We need a crane lifting point for a 1,600 kg industrial robot. Four of them carry it, but if the chains are uneven two diagonal ones may take everything, so design each for 7.8 kN straight up.

Each stands on the top face of a steel box section, S355 with 12.5 mm walls. Take the middle of that face as datum. The face is 60 mm wide and runs flat for 111 mm each way along its length. The lifting point's middle belongs 50 mm from the datum along the length, towards the outer end. The crane hook is up to 35 mm thick and passes through across the 60 mm width.

The robot travels on open lorries and then stands indoors for years. We'll need 1,200 of these a year.

A bent bar gives the hook a round, smooth seat and needs no machining. I take 16 mm round S355, which welds readily to the box section, and paint it with that section after welding.

The crown is bent to 32 mm on the bar's centreline, leaving 48 mm inside for the 35 mm hook. Treated harshly, as a straight beam over the 61 mm between the ends of the bend, it sees 7,800 × 61 / 4 = 119 N m, or about 296 MPa, under the steel's 355 MPa yield. A 12 mm bar would reach about 700 MPa. The first loops still need a proof load.

The bend is 144°, so both legs splay by 18° and the feet stand wider than the crown. Overall the loop is 102 mm long, which fits the 61 mm of flat face left on its outer side. The ends are cut square to the bar, so each foot rests on its inner edge and opens to a 5 mm gap outside, where weld metal can get under it.

CAD program (OpenSCAD, mm):

```openscad
// Lifting loop. x runs along the box section's top face and y up from it. The origin is the loop's middle on that face, 50 mm outward from the datum.

$fn = 192;

LOOP_WIRE = 16;
LOOP_RADIUS = 32;
LOOP_LEG = 42;
LOOP_BEND = 144;
LOOP_HEADING = [cos(LOOP_BEND / 2), sin(LOOP_BEND / 2)];

bend_y = (LOOP_WIRE / 2 - LOOP_RADIUS) * LOOP_HEADING[0] + LOOP_LEG * LOOP_HEADING[1];
bend_start = 90 - LOOP_BEND / 2;
eps = 0.01;

module bend() {
    rotate(bend_start)
        rotate_extrude(angle = LOOP_BEND)
            translate([LOOP_RADIUS, 0])
                circle(d = LOOP_WIRE);
}

// Runs from the end of the bend down to the face, eps into the bend
module leg() {
    rotate(bend_start)
        translate([LOOP_RADIUS, eps, 0])
            rotate([90, 0, 0])
                cylinder(d = LOOP_WIRE, h = LOOP_LEG + eps);
}

translate([0, bend_y, 0])
    union() {
        bend();
        leg();
        mirror([1, 0, 0]) leg();
    }
```
